- Holds a 400 W servo on a robot's elbow and lets its toothed belt be tightened.
- Motor: 60 mm square, 1.9 kg, 172 long; pilot 50 × 3, four 5.5 holes on a 70 circle in a 7 mm flange.
- Casting: flat face with four M5 threads, 82 apart upright and 26 across, centred on the motor's axis.
- The belt pulls across, 13° off level. It needs 4 mm of adjustment.
- Belt pull at the motor's rated torque: 1.27 N m on a 14.3 mm radius, 89 N.
- Room: 105 mm upright; 35 mm from the motor's axis on one side, adjustment included.
- The screws must be reached with the motor on. 400 a year.

The motor slides with its plate, so the plate carries two sets of fixings that must not hide each other. The motor's screws come through its flange into threads in the plate. The slots for the casting's screws stand at 41 mm up and down, outside the 60 mm frame, where a key reaches them.

The slots are 5.5 wide and give 4 mm of travel straight across. At 13° to the belt, 3.9 mm of that tightens it.

Steel of 6 mm holds the M5 threads: 5 mm of a 12 mm screw is left for them behind the flange, six turns. Aluminium would wear sooner at the slots, where washers are clamped again and again.

A 50.3 hole takes the motor's pilot. The outline is 100 × 64 mm, which with 2 mm of travel each way stays within the 35 mm. The laser cuts outline, hole and slots; the four M5 are drilled and tapped.

CAD program (build123d, mm):

```python
"""J4 motor plate, drawn lying down: x is upright on the elbow, y across, and the motor's flange bears on z = 0."""

import math
from typing import NamedTuple
from build123d import *

X, Y, Z = Vector(1, 0, 0), Vector(0, 1, 0), Vector(0, 0, 1)
TAP_DRILL = {3: 2.5, 4: 3.3, 5: 4.2, 6: 5, 8: 6.8, 10: 9, 12: 10.5}
PITCH = {3: 0.5, 4: 0.7, 5: 0.8, 6: 1, 8: 1.25, 10: 1, 12: 1.5, 16: 2}  # M10 and M12 are fine threads, for plugs, glands and inserts
CLEAR = {3: 3.4, 4: 4.5, 5: 5.5, 6: 6.6, 8: 9, 16: 18}  # ISO 273 medium


class Holes(NamedTuple):
    """Like holes in one face, whose z points out of the metal."""
    face: Plane
    spots: list
    d: float
    depth: float
    thread: float = 0  # tapped length
    blind: bool = False
    sink: tuple = ()  # a counterbore (diameter, depth), or a countersink (diameter,)
    reamed: bool = False
    pitch: float = 0  # if it isn't that of PITCH


class Servo(NamedTuple):
    name: str
    frame: float
    corners: float
    flange: float
    stator: float  # stator, brake and length count back from the flange's face
    brake: float
    length: float
    pilot: float
    pilot_height: float
    circle: float
    screw: int
    shaft: float
    shaft_length: float
    key: float  # 0: a flat
    sockets: tuple  # (place, thread, pitch), power first
    socket_foot: float  # 0: one low socket without a thread
    grams: tuple  # stator, rotor, brake, encoder


def facing(x, y, z, out):
    return Plane((x, y, z), x_dir=Y if abs(out.X) else X, z_dir=out)


def polar(r, angle):
    return r * math.cos(math.radians(angle)), r * math.sin(math.radians(angle))


def ring(circle, count, start=None):
    return [polar(circle / 2, (180 / count if start is None else start) + k * 360 / count) for k in range(count)]


def grid(dx, dy):
    return sorted({(i * dx / 2 + 0.0, j * dy / 2 + 0.0) for i in (-1, 1) for j in (-1, 1)})


def tapped(face, spots, d, length, through=False):
    return Holes(face, spots, d, length if through else length + 2 * PITCH[d], length, not through)


SERVO60 = Servo("AC servo motor, 60 frame, 200 V 400 W 1.27 N m, with 24 V 1.5 N m brake and 17-bit absolute encoder",
                60, 80, 7, 108, 146, 172, 50, 3, 70, 5, 14, 30, 5, ((90, 17, 1), (159, 12, 1)), 34, (1050, 380, 380, 90))
J4_PLATE = (100, 64, 6)
J4_PLATE_SPOTS = grid(82, 26)
SLOT_TRAVEL = 4  # for the belt's tension
J4_PLATE_HOLES = tapped(facing(0, 0, 0, -Z), ring(SERVO60.circle, 4), 5, J4_PLATE[2], True)


def cornered(corners, plane=Plane.XY):
    """A polygon through (x, y, corner radius)."""
    with BuildSketch(plane) as outline:
        Polygon(*[c[:2] for c in corners], align=None)
        for x, y, r in corners:
            if r:
                fillet(outline.vertices().sort_by_distance((x, y, 0))[0], r)
    return outline.sketch


def figure(size, plane=Plane.XY):
    """A circle (diameter,), or a rectangle (length, width, corner)."""
    with BuildSketch(plane) as outline:
        if len(size) == 1:
            Circle(size[0] / 2)
        elif 2 * size[2] >= size[1]:
            SlotOverall(*size[:2])
        else:
            RectangleRounded(*size)
    return outline.sketch


def half_section(points):
    """A turned profile through (radius, z) or (radius, z, corner radius)."""
    return cornered([(*p, 0)[:3] for p in points], Plane.XZ)


def places(holes, above=0):
    return [holes.face.location * Pos(x, y, above) for x, y in holes.spots]


def drill(*groups):
    """Cuts holes in the part that is being built. Threads stand at their major diameter; blind holes end in the drill's point."""
    for holes in groups:
        r = holes.d / 2
        core = TAP_DRILL[holes.d] / 2 if 0 < holes.thread < holes.depth else r
        past = 0 if holes.blind else 1
        mouth = [(r, 0.5)]
        if len(holes.sink) == 2:
            mouth = [(holes.sink[0] / 2, 0.5), (holes.sink[0] / 2, -holes.sink[1]), (r, -holes.sink[1])]
        elif holes.sink:
            mouth = [(holes.sink[0] / 2 + 0.5, 0.5), (r, r - holes.sink[0] / 2)]
        step = [(r, -holes.thread), (core, -holes.thread)] if core < r else []
        point = core * math.tan(math.radians(20)) * holes.blind
        tool = Solid.revolve(half_section([(0, 0.5), *mouth, *step, (core, -holes.depth - past), (0, -holes.depth - past - point)]).face(), 360, Axis.Z)
        add([tool.moved(place) for place in places(holes)], mode=Mode.SUBTRACT)


def plate(outline, thickness, *groups):
    with BuildPart() as sheet:
        extrude(outline, thickness)
        drill(*groups)
    return sheet.part


def slotted(outline, pilot, spots, d, along):
    with BuildSketch() as face:
        add(outline)
        Circle(pilot / 2 + 0.15, mode=Mode.SUBTRACT)
        with Locations(*spots):
            SlotCenterToCenter(SLOT_TRAVEL, CLEAR[d], rotation=along, mode=Mode.SUBTRACT)
    return face.sketch


result = plate(slotted(figure((*J4_PLATE[:2], 6)), SERVO60.pilot, J4_PLATE_SPOTS, 5, 90), J4_PLATE[2], J4_PLATE_HOLES)
```
